A wing servo 10 mm thick needs its upper case section, which closes the gear room, holds the output's bearings and hangs the servo on two of its M3 wing screws. Measured from the middle of the seam below it, two 5 x 9 x 2.5 mm bearings lie at x 8.475 from z 2.5 to 7.5 and take 275 N; a 2 x 1.2 mm bush starts at x -10.55, z 5.5; and pins of 0.8, 1.2 and 1.5 mm end at x -6.575, -2.175 and 2.775, at z 7.0, 7.0 and 5.2. Gears up to 7.32 mm across need a ceiling at z 5.5, or 1.8 round the last pin. A spigot 7.56 mm wide rises 1.8 mm from the section below. The wing screws are at x ±18.1, z 4, on posts 5 mm across, and take up to 144 N across the thickness while the pushrod is square to its horn. Case screws, M1.4, come from above at ±13.6, ±3.6. The yearly need is 5,000.

The bearings leave only 0.5 mm of wall on each side of a 10 mm body. That calls for a stiff metal with accurate seats: 6061-T6, milled, with all seats reached from the seam side.

The bearing seat is 8.99 mm for a light press. Below it the bore opens to 9.1 mm, which guides the bearings in without scraping. A shallow relief above keeps the inner ring free.

The gear room is 7.6 mm wide, so its flanks also fit the spigot with 0.02 mm a side. The hole for the 1.5 mm pin has 0.01 mm of play and fixes the position lengthways. The other two have 0.02, so they don't fight it.

The lugs are 2 mm thick and as high as the case, 8 mm. At the root, 144 N on a 3.1 mm lever gives 84 MPa, under a third of yield. The screw heads sit in 1 mm recesses, open to the corners.

The part in build123d (millimetres):

```python
"""Top case."""

import math
from collections import namedtuple
from build123d import *

LENGTH, WIDTH, EDGE_R = 30, 10, 1
BOTTOM_H, MIDDLE_H, TOP_H = 12.4, 9.1, 8
LUG_T, LUG_R, LUG_HOLE = 2, 1.3, 3.2  # the holes clear M3 screws
SIDE_LUG_L, SIDE_HOLE_PITCH = 6.1, 36.2
FOOT_LUG_L = 6
BASE_Z = FOOT_LUG_L
LOW_SEAM_Z = BASE_Z + BOTTOM_H
TOP_SEAM_Z = LOW_SEAM_Z + MIDDLE_H
TOP_Z = TOP_SEAM_Z + TOP_H
LEAD_IN = 0.3
THIN_LEAD_IN = 0.2
SCREW_PITCH_X, SCREW_PITCH_Y = 27.2, 7.2
RECESS_R = 1.5
RECESS_DEPTH = 1
SCREW_HOLE = 1.6
SCREW_PLACES = [(sx * SCREW_PITCH_X / 2, sy * SCREW_PITCH_Y / 2) for sx, sy in ((-1, -1), (1, 1), (1, -1), (-1, 1))]
MOTOR_X = -6.8
Stage = namedtuple("Stage", "module pinion wheel face z backlash")
STAGES = {
    1: Stage(0.15, 10, 40, 0.8, 25.9, 0.03),
    2: Stage(0.15, 10, 43, 1, 31.7, 0.03),
    3: Stage(0.2, 10, 34, 1.8, 29.6, 0.03),
    4: Stage(0.3, 10, 23, 2.6, 26.4, 0.015),
    5: Stage(0.3, 11, 27, 4.4, 21.7, 0.015),
}
CENTRES = {n: s.module * (s.pinion + s.wheel) / 2 for n, s in STAGES.items()}
AXIS_X = {0: MOTOR_X, 1: MOTOR_X - CENTRES[1]}  # gear 1 stands outboard of the motor
for n in range(2, 6):
    AXIS_X[n] = AXIS_X[n - 1] + CENTRES[n]
OUTPUT_X = AXIS_X[5]
PRESS = 0.01
CEILING_Z, LOW_CEILING_Z, SPIGOT_Z = 33, 29.3, 29.3
WELL_FLOOR_Z = {1: 25.7, 3: 26.1, 5: 21.4}  # under the first wheel, the fourth stage and the fifth
GEAR_ROOM_W, GEAR_ROOM_X0, BEARING_WAY_D = 7.6, -9.7, 9.1
BUSH_D = 2
BUSH_L = 1.2
Pin = namedtuple("Pin", "d length floor ceiling seat spare play")
PINS = {
    2: Pin(0.8, 7, SPIGOT_Z, CEILING_Z, 1.8, 0.4, 0.02),
    3: Pin(1.2, 10, WELL_FLOOR_Z[3], CEILING_Z, 1.6, 0.4, 0.01),
    4: Pin(1.5, 14, WELL_FLOOR_Z[5], LOW_CEILING_Z, 2.7, 0.6, 0.01),
}
LID_PLAY = {2: 0.02, 3: 0.02, 4: 0.01}  # only pin 4 and the spigot's two flanks locate the top case
PIN_Z = {n: p.floor - p.seat for n, p in PINS.items()}
PIN_END_Z = {n: PIN_Z[n] + p.length + p.spare for n, p in PINS.items()}
SPLINE_HOLE = 5.3
BEARING_D = 9
BEARING_W = 2.5
BEARING_TOP_Z = TOP_Z - 0.5
BEARING_Z = BEARING_TOP_Z - 2 * BEARING_W
RELIEF_D = 7.6
RELIEF_H = 0.1
UP = (0, 0, 1)


def layer(sketch, z0, z1, mode=Mode.ADD):
    """Extrudes a plan between two heights."""
    extrude(sketch.moved(Location((0, 0, z0))), z1 - z0, dir=UP, mode=mode)


def disc(x, d, y=0):
    with BuildSketch(mode=Mode.PRIVATE) as plan:
        with Locations((x, y)):
            Circle(d / 2)
    return plan.sketch


def oblong(x, length, width, radius=0, y=0):
    with BuildSketch(mode=Mode.PRIVATE) as plan:
        with Locations((x, y)):
            RectangleRounded(length, width, radius) if radius else Rectangle(length, width)
    return plan.sketch


def half_section(*points):
    """Points (radius, z) for a revolve about z."""
    with BuildSketch(Plane.XZ, mode=Mode.PRIVATE) as section:
        Polygon(*points, align=None)
    return section.sketch


def seat(x, y, d, mouth, floor, lead_in):
    """Cuts a flat-bottomed bore with a chamfered mouth."""
    r, way = d / 2, math.copysign(1, floor - mouth)
    section = half_section((0, mouth), (r + lead_in, mouth), (r, mouth + way * lead_in), (r, floor), (0, floor))
    revolve(section.moved(Location((x, y, 0))), Axis((x, y, 0), UP), mode=Mode.SUBTRACT)


def mouth(plan, z, way, lead_in):
    """Chamfers the mouth, at z, of a pocket that goes up (way 1) or down (-1) from there."""
    extrude(plan.moved(Location((0, 0, z + way * lead_in))), lead_in, dir=(0, 0, -way), taper=-45, mode=Mode.SUBTRACT)


def case_plan():
    return oblong(0, LENGTH, WIDTH, EDGE_R)


def obround(x0, x1, width):
    """x0 and x1 are the centres of its ends."""
    with BuildSketch(mode=Mode.PRIVATE) as plan:
        with Locations(((x0 + x1) / 2, 0)):
            SlotCenterToCenter(x1 - x0, width)
    return plan.sketch


def gear_room_plan(end):
    """The room in the top case, from gear 1 to gear end; the spigot fits between its flanks."""
    return obround(GEAR_ROOM_X0, AXIS_X[end], GEAR_ROOM_W)


def recess_plan(x, y):
    """A screw's recess, open to the corner."""
    reach = 2 * RECESS_R
    return oblong(x + math.copysign(reach - RECESS_R, x), 2 * reach, 2 * reach, RECESS_R, y + math.copysign(reach - RECESS_R, y))


z = lambda height: height - TOP_SEAM_Z
with BuildPart() as part:
    layer(case_plan(), 0, TOP_H)
    with BuildSketch(Plane.XZ):
        with Locations((0, TOP_H / 2)):
            RectangleRounded(LENGTH + 2 * SIDE_LUG_L, TOP_H, LUG_R)
            with GridLocations(SIDE_HOLE_PITCH, 0, 2, 1):
                Circle(LUG_HOLE / 2, mode=Mode.SUBTRACT)
    extrude(amount=LUG_T / 2, both=True)
    for x, y in SCREW_PLACES:
        layer(recess_plan(x, y), TOP_H - RECESS_DEPTH, TOP_H, Mode.SUBTRACT)
        layer(disc(x, SCREW_HOLE, y), 0, TOP_H, Mode.SUBTRACT)
    layer(gear_room_plan(4), 0, z(LOW_CEILING_Z), Mode.SUBTRACT)  # takes in the whole of wheel 4
    mouth(gear_room_plan(4), 0, 1, LEAD_IN)
    layer(gear_room_plan(3), z(LOW_CEILING_Z), z(CEILING_Z), Mode.SUBTRACT)
    seat(OUTPUT_X, 0, BEARING_WAY_D, 0, z(BEARING_Z), THIN_LEAD_IN)  # guides the bearings to their seat
    layer(disc(OUTPUT_X, BEARING_D - PRESS), z(BEARING_Z), z(BEARING_TOP_Z), Mode.SUBTRACT)
    layer(disc(OUTPUT_X, RELIEF_D), z(BEARING_Z), z(BEARING_TOP_Z) + RELIEF_H, Mode.SUBTRACT)  # clears the inner ring
    layer(disc(OUTPUT_X, SPLINE_HOLE), 0, TOP_H, Mode.SUBTRACT)
    seat(AXIS_X[1], 0, BUSH_D - PRESS, z(CEILING_Z), z(CEILING_Z + BUSH_L), THIN_LEAD_IN)
    for n, pin in PINS.items():
        seat(AXIS_X[n], 0, pin.d + LID_PLAY[n], z(pin.ceiling), z(PIN_END_Z[n]), THIN_LEAD_IN)

result = part.part
```
